- Carries the leg's alignment joint on top of a prosthetic foot.
- Datum: centre of the receiver's ball seat, z up. The foot's flat top is at z = 8.
- Receiver above: spherical seat of 22 mm radius, 28 mm bore. Four M8 set screws, leaning 14 degrees, bear at z = 25.2 and 7.8 mm from the axis. It tilts 7 degrees every way, and its rim comes down to z = 12.4.
- Foot: an 18.1 mm hole, 13 mm deep, in a metal sleeve. An M10 bolt from below ends at z = 9.5 and pulls 15 kN. A 4.3 mm hole, 9 mm deep, 21 mm behind the axis, is there to stop the foot turning.
- A 2 mm cover plate with a 49.4 mm hole lies on the foot and must be held down.
- Load: 1000 N and 100 N m at each step, millions of times. Rain, sweat. 200 a year.

Fatigue at the pyramid's neck settles the material. The screws and the ball seat leave a neck 13.9 mm square, and 100 N m on 448 mm³ is 223 MPa at every step. Aluminium would crack in time, so I use stainless 420. It is turned, the four flanks are milled, and the pyramid is induction hardened, which also resists the screw points. A 2.5 mm radius joins flank to dome.

Below, an 18 mm spigot, 12 mm long, centres the piece in the sleeve. The M10 thread runs 17 mm up from its end, so the bolt engages 13.5 mm, and the drilling stops 6 mm below the neck.

The 49 mm flange spreads the ankle's moment over the foot. Its top is at z = 12, just under the tilted receiver. A thin rim of 53 mm overhangs the cover plate with 0.2 mm of play and holds it down without a screw. A 4 mm hole, 21 mm behind the axis, takes a dowel against twist.

The model, in build123d:

```python
"""Foot adapter."""

import math
from functools import cache
from build123d import *

DOME_R, DOME_BASE, DOME_TOP = 22, 12, 19
PYRAMID_TOP, PYRAMID_W, PYRAMID_D, FLANK, ROOT_R = 29, 17.5, 20.5, 14, 2.5
FOOT_FLANGE_D, FOOT_FLANGE_T, SPIGOT_D, SPIGOT_L, FOOT_THREAD_L, DOWEL_X, DOWEL_D = 49, 4, 18, 12, 17, 21, 4
RIM_D, RIM_T = 53, 1.8  # the flange's rim holds the cover's plate down


def outline(circles):
    """A face bounded by lines and arcs that run anticlockwise round circles (x, y, radius); a negative radius is a hollow, 0 a corner."""
    ways = []
    for (x0, y0, r0), (x1, y1, r1) in zip(circles, circles[1:] + circles[:1]):
        ways.append(math.atan2(y1 - y0, x1 - x0) - math.asin((r1 - r0) / math.hypot(x1 - x0, y1 - y0)))
    at = lambda c, way: Vector(c[0] + c[2] * math.sin(way), c[1] - c[2] * math.cos(way))
    edges = []
    for k, c in enumerate(circles):
        come, go = ways[k - 1], ways[k]
        sweep = (go - come) % math.tau - math.tau * (c[2] < 0)
        if c[2]:
            edges.append(Edge.make_three_point_arc(at(c, come), at(c, come + sweep / 2), at(c, go)))
        edges.append(Edge.make_line(at(c, go), at(circles[(k + 1) % len(circles)], go)))
    return Face(Wire(edges))


def turned(profile):
    """The solid that a half section (radius, z) sweeps when it is revolved about z."""
    with BuildSketch(Plane.XZ) as half:
        Polygon(*profile, align=None)
    return Solid.revolve(half.sketch.face(), 360, Axis.Z)


def peg(at, way, d, length):
    return Solid.make_cylinder(d / 2, length, Plane(at, z_dir=way))


def slab(face, width):
    """A side outline (x, z), drawn out evenly to both sides."""
    return Solid.extrude(Plane.XZ.offset(-width / 2) * face, (0, -width, 0))


def on_dome(z):
    return math.sqrt(DOME_R ** 2 - z * z)


def flank_at(z):
    """Half the pyramid's width at z."""
    return PYRAMID_W / 2 - (PYRAMID_TOP - z) * math.tan(math.radians(FLANK))


ROOT_Z = DOME_TOP + ROOT_R
ROOT_X = flank_at(ROOT_Z) + ROOT_R / math.cos(math.radians(FLANK))  # the centre of the radius between flank and dome


@cache
def pyramid():
    flank = slab(outline([(DOME_R, PYRAMID_TOP + 1, 0), (flank_at(PYRAMID_TOP + 1), PYRAMID_TOP + 1, 0), (ROOT_X, ROOT_Z, ROOT_R), (DOME_R, DOME_TOP, 0)]), 2 * DOME_R)
    with BuildPart() as part:
        with BuildSketch(Plane.XZ):
            with BuildLine():
                RadiusArc((on_dome(DOME_BASE), DOME_BASE), (on_dome(DOME_TOP), DOME_TOP), -DOME_R)
                Polyline((on_dome(DOME_TOP), DOME_TOP), (PYRAMID_D / 2, DOME_TOP), (PYRAMID_D / 2, PYRAMID_TOP), (0, PYRAMID_TOP), (0, DOME_BASE), (on_dome(DOME_BASE), DOME_BASE))
            make_face()
        revolve(axis=Axis.Z)
        with PolarLocations(0, 4):
            add(flank, mode=Mode.SUBTRACT)
    return part.part.solid()


FOOT_FLANGE_Z = DOME_BASE - FOOT_FLANGE_T
SPIGOT_END = FOOT_FLANGE_Z - SPIGOT_L
FOOT_DRILL_L = FOOT_THREAD_L + 2.5
FOOT_SIDE = [(SPIGOT_D / 2 - 0.8, SPIGOT_END), (SPIGOT_D / 2, SPIGOT_END + 0.8), (SPIGOT_D / 2, FOOT_FLANGE_Z), (FOOT_FLANGE_D / 2, FOOT_FLANGE_Z),
             (FOOT_FLANGE_D / 2, DOME_BASE - RIM_T), (RIM_D / 2, DOME_BASE - RIM_T), (RIM_D / 2, DOME_BASE - 0.5), (RIM_D / 2 - 0.5, DOME_BASE)]

top = pyramid()
with BuildPart() as adapter:
    add(turned([(0, SPIGOT_END), *FOOT_SIDE, (0, DOME_BASE)]))
    add(top)
    add([peg((0, 0, SPIGOT_END), (0, 0, 1), 10, FOOT_THREAD_L), peg((0, 0, SPIGOT_END), (0, 0, 1), 8.5, FOOT_DRILL_L),
         peg((DOWEL_X, 0, FOOT_FLANGE_Z), (0, 0, 1), DOWEL_D, FOOT_FLANGE_T)], mode=Mode.SUBTRACT)

result = adapter.part
```
